Three air-driven jaws sit in a row at the end of a welded gripper frame, and need a common mount. Datum is the middle jaw, y along the row, x across it.

The jaws stand at y = −118, 0 and 118. Each has a foot 84 across and 56 along the row, held by two M10 x 45 screws at x = ±22 that pass through 35 mm of jaw. The mount is welded to the edge of a single 6 mm steel web, which touches its back from x = 4 to 10 and from y = −94 to 67. Together the jaws hold a 20 kg casting. Allow three times its weight, 600 N, on one end jaw alone. It works in foundry dust and spray, 1,500 a year.

A flat bar is enough, as long as it takes the screws' threads itself. The screws come through the jaws with 10 mm left, so a 10 mm bar gives them one diameter of thread and they end flush at the back.

The bar is 84 mm wide, like the jaws' feet, and 300 mm long, which leaves 4 mm beyond the outer feet. The end jaw at y = 118 overhangs the web by 51 mm: 600 × 51 / (84 × 10² / 6) = 22 MPa, low for S235.

The bar is laser-cut, and its six holes are tapped before it is welded to the frame and painted with it. The screw holes at x = ±22 stay at least 7 mm from the web, so there is room for a weld on both sides. Mild steel is chosen because it welds readily to the web.

The part in build123d (millimetres):

```python
"""Jaw bar."""

from math import acos, atan2, cos, hypot, pi, sin, tan
from typing import NamedTuple
from build123d import *

PALLET_HIGH = 141
STOCK = 3
LEAD_IN = 0.6
GROOVE_WIDE = 4
GROOVE_DEEP = 2.4
PITCH = {3: 0.5, 4: 0.7, 5: 0.8, 6: 1, 8: 1.25, 10: 1.5, 12: 1.75, 16: 2, 23: 1, 24: 2, 40: 1.5}
CLEARANCE = {3: 3.4, 4: 4.5, 5: 5.5, 6: 6.6, 8: 9, 10: 11, 12: 13.5, 16: 17.5}
CAP_HEAD = {3: (5.5, 2.5), 4: (7, 3), 5: (8.5, 4), 6: (10, 5), 8: (13, 6), 10: (16, 8), 12: (18, 10), 16: (24, 14)}
X, Y, Z = Vector(1, 0, 0), Vector(0, 1, 0), Vector(0, 0, 1)
CUT = Mode.SUBTRACT


def facing(way, at=(0, 0, 0), turn=0):
    """A work plane at a point, looking along way."""
    across = Y if abs(way.X) > 0.99 else (X - way * way.X).normalized()
    return Plane(at, across.rotate(Axis((0, 0, 0), way), turn), way)


class Seat(NamedTuple):
    """Round cuts whose floors look along way. keep: a spigot that is left standing; lead: the chamfer of a fit."""

    way: Vector
    floors: list
    d: float
    deep: float
    keep: float = 0
    fit: bool = False
    lead: tuple = (LEAD_IN, LEAD_IN)


class Pad(NamedTuple):
    """A milled face that looks along way."""

    way: Vector
    middle: tuple
    long: float
    wide: float
    deep: float = STOCK + 1


class BackFace(NamedTuple):
    """A cut from the side with a grooving tool: the far side of a flange, or a groove round a spigot."""

    way: Vector
    middle: tuple
    d: float
    keep: float
    deep: float = 10


class RingGroove(NamedTuple):
    """A groove in a bore, for a retaining ring or a keyway's run-out, from its deeper flank along way."""

    way: Vector
    middle: tuple
    bore: float
    d: float
    deep: float


class CordGroove(NamedTuple):
    """An O-ring's groove in a face: two half circles of mean diameter d, long apart."""

    way: Vector
    middle: tuple
    long: float
    d: float

    def track(self, more=0):
        return belt([(side * self.long / 2, 0, (self.d + more) / 2) for side in (-1, 1)])


class Holes(NamedTuple):
    """Holes whose mouths look along way. With a thread depth, d is the thread's size."""

    way: Vector
    mouths: list
    d: float
    deep: float
    thread: float = 0
    reamed: bool = False

    def within(self, plane):
        """The same holes for a piece that is built on that plane."""
        way = plane.to_local_coords(plane.origin + self.way)
        return self._replace(way=way, mouths=[plane.to_local_coords(Vector(p)) for p in self.mouths])


def tapped(way, mouths, size, thread):
    return Holes(way, mouths, size, thread + 3 * PITCH[size], thread)


class Bolts(NamedTuple):
    """ISO 4762 screws of class 12.9, fitted with thread locker, at points of a joint face; their heads lie grip further along way."""

    link: Location
    way: Vector
    points: list
    size: int
    length: int
    grip: float

    def heads(self):
        return [Vector(p) + self.way * self.grip for p in self.points]

    def tapped(self, through=0):
        if through:
            return Holes(self.way, self.points, self.size, through, through)
        return tapped(self.way, self.points, self.size, self.length - self.grip + 2 * PITCH[self.size])

    def clear(self):
        return Holes(-self.way, self.points, CLEARANCE[self.size], self.grip)

    def from_heads(self):
        return Holes(self.way, self.heads(), CLEARANCE[self.size], self.grip)

    def sunk(self, deep):
        return Seat(self.way, self.heads(), CAP_HEAD[self.size][0] + 2, deep)

    def places(self):
        return [self.link * facing(self.way, p).location for p in self.heads()]


class Panel(NamedTuple):
    """A flat of a sheet piece, anticlockwise. A flange is (edge number, angle, panel), and lies on that edge's middle."""

    corners: list
    flanges: list = ()
    windows: list = ()


class Sheet(NamedTuple):
    """Sheet on a plane of its link, bent at an inside radius of its thickness."""

    plane: Plane
    thick: float
    panel: Panel
    holes: list = ()


def oblong(x0, x1, y0, y1, r=0):
    return [(x0, y0, r), (x1, y0, r), (x1, y1, r), (x0, y1, r)]


def hinge_line(panel, edge):
    """Where a flange leaves its panel: x along the edge, y outward."""
    a, b = (Vector(panel.corners[k % len(panel.corners)][:2]) for k in (edge, edge + 1))
    return Plane((a + b) / 2, a - b, Z).location


def bend_axis(thick, angle):
    return Axis((0, 0, 2 * thick if angle > 0 else -thick), X)


def bent(thick, angle):
    centre = bend_axis(thick, angle).position
    return Pos(centre) * Rot(angle, 0, 0) * Pos(-centre)


def outline(corners):
    """A sketch through corners (x, y), or (x, y, radius) where they are rounded; a negative radius bevels."""
    points, turns = [Vector(c[:2]) for c in corners], []
    for k, (corner, p) in enumerate(zip(corners, points)):
        if len(corner) < 3 or not corner[2]:
            turns.append([p])
            continue
        back, on = (points[k - 1] - p).normalized(), (points[(k + 1) % len(points)] - p).normalized()
        half, r = acos(back.dot(on)) / 2, abs(corner[2])
        arc = [p + back * r / tan(half), p + (back + on).normalized() * (r / sin(half) - r), p + on * r / tan(half)]
        turns += [arc] if corner[2] > 0 else [arc[:1], arc[2:]]
    return joined_up(turns)


def belt(circles):
    """A sketch drawn tight round circles (x, y, r), anticlockwise; it passes inside those of negative r."""
    normals, turns = [], []
    for (x0, y0, r0), (x1, y1, r1) in zip(circles, circles[1:] + circles[:1]):
        normals.append(atan2(y1 - y0, x1 - x0) - acos((r0 - r1) / hypot(x1 - x0, y1 - y0)))
    for k, (x, y, r) in enumerate(circles):
        wrap = (normals[k] - normals[k - 1]) % (2 * pi if r >= 0 else -2 * pi)
        angles = [normals[k - 1] + wrap * part for part in ((0, 0.5, 1) if r else (0,))]
        turns.append([Vector(x + r * cos(a), y + r * sin(a)) for a in angles])
    return joined_up(turns)


def joined_up(turns):
    """Sharp corners and three-point arcs, joined by straight lines."""
    edges = []
    for turn, following in zip(turns, turns[1:] + turns[:1]):
        if len(turn) == 3:
            edges.append(Edge.make_three_point_arc(*turn))
        if (following[0] - turn[-1]).length > 1e-6:
            edges.append(Edge.make_line(turn[-1], following[0]))
    face = Face(Wire(edges))
    return face if face.normal_at().Z > 0 else -face


def spun(profile, plane=Plane.XY, mode=Mode.ADD):
    """Revolves a profile of (r, z) about a plane's normal."""
    revolve(plane.location * Plane.XZ.location * outline(profile), Axis(plane.origin, plane.z_dir), mode=mode)


def prism(sketch, z0, z1, plane=Plane.XY, mode=Mode.ADD):
    extrude(plane.offset(z0).location * sketch, z1 - z0, dir=plane.z_dir, mode=mode)


def cut_profile(cut):
    """The section (r, z) that a round cut takes away."""
    r = cut.d / 2
    if isinstance(cut, BackFace):
        return oblong(cut.keep / 2, r, -cut.deep, 0)
    if isinstance(cut, RingGroove):
        return oblong(0, r, 0, cut.deep)
    if isinstance(cut, Holes):
        if 0 < cut.thread < cut.deep:
            core = r - PITCH[cut.d] / 2
            return [(0, 0), (r, 0), (r, -cut.thread), (core, -cut.thread), (core, -cut.deep), (0, -cut.deep)]
        return oblong(0, r, -cut.deep, 0)
    if cut.fit and cut.keep:
        inner = cut.keep / 2
        return [(inner, 0), (r, 0), (r, cut.deep), (inner - LEAD_IN, cut.deep), (inner, cut.deep - LEAD_IN)]
    if cut.fit:
        across, long = cut.lead
        return [(0, 0), (r, 0), (r, cut.deep - long), (r + across, cut.deep), (0, cut.deep)]
    return oblong(cut.keep / 2, r, 0, cut.deep)


def cutters(cut):
    with BuildPart() as tool:
        if isinstance(cut, Pad):
            prism(outline(oblong(-cut.long / 2, cut.long / 2, -cut.wide / 2, cut.wide / 2, 10)), 0, cut.deep)
        elif isinstance(cut, CordGroove):
            prism(cut.track(GROOVE_WIDE) - cut.track(-GROOVE_WIDE), -GROOVE_DEEP, 0)
        else:
            spun(cut_profile(cut))
    points = cut[1] if isinstance(cut, (Seat, Holes)) else [cut.middle]
    return [facing(cut.way, p).location * tool.part for p in points]


def machine(cuts):
    """Takes seats, pads and holes out of the part that is being built."""
    for drilled in (False, True):
        tools = [tool for cut in cuts if isinstance(cut, Holes) == drilled for tool in cutters(cut)]
        if tools:
            add(tools, mode=CUT)


def flanged(panel, thick, place):
    prism(outline(panel.corners), 0, thick, Plane(place))
    for window in panel.windows:
        prism(outline(window), 0, thick, Plane(place), CUT)
    for edge, angle, flange in panel.flanges:
        root, axis = place * hinge_line(panel, edge), bend_axis(thick, angle)
        section = Plane.XZ.location * outline(oblong(flange.corners[0][0], flange.corners[1][0], 0, thick))
        revolve(root * section, (axis if angle > 0 else -axis).located(root), abs(angle))
        flanged(flange, thick, root * bent(thick, angle))


PALLET = Rot(0, 0, 52) * Pos(95, -47, 0)
GRIPPER = PALLET * Pos(-215, -470, PALLET_HIGH) * Rot(0, 0, -6)
RAIL = 40
SLOPE = Pos(0, 0, RAIL) * Rot(45, 0, 0)
JAWS = (-118, 0, 118)
JAW_BOLTS = Bolts(GRIPPER * SLOPE * Pos(8, 105, 0), Z, [(x, y, 10) for y in JAWS for x in (-22, 22)], 10, 45, 35)
JAW_BAR = Sheet(Plane.XY, 10, Panel(oblong(-42, 42, -150, 150, 6)), [JAW_BOLTS.tapped(10)])
sheet = JAW_BAR

with BuildPart() as piece:
    flanged(sheet.panel, sheet.thick, Location())
    machine([holes.within(sheet.plane) for holes in sheet.holes])

result = piece.part
```
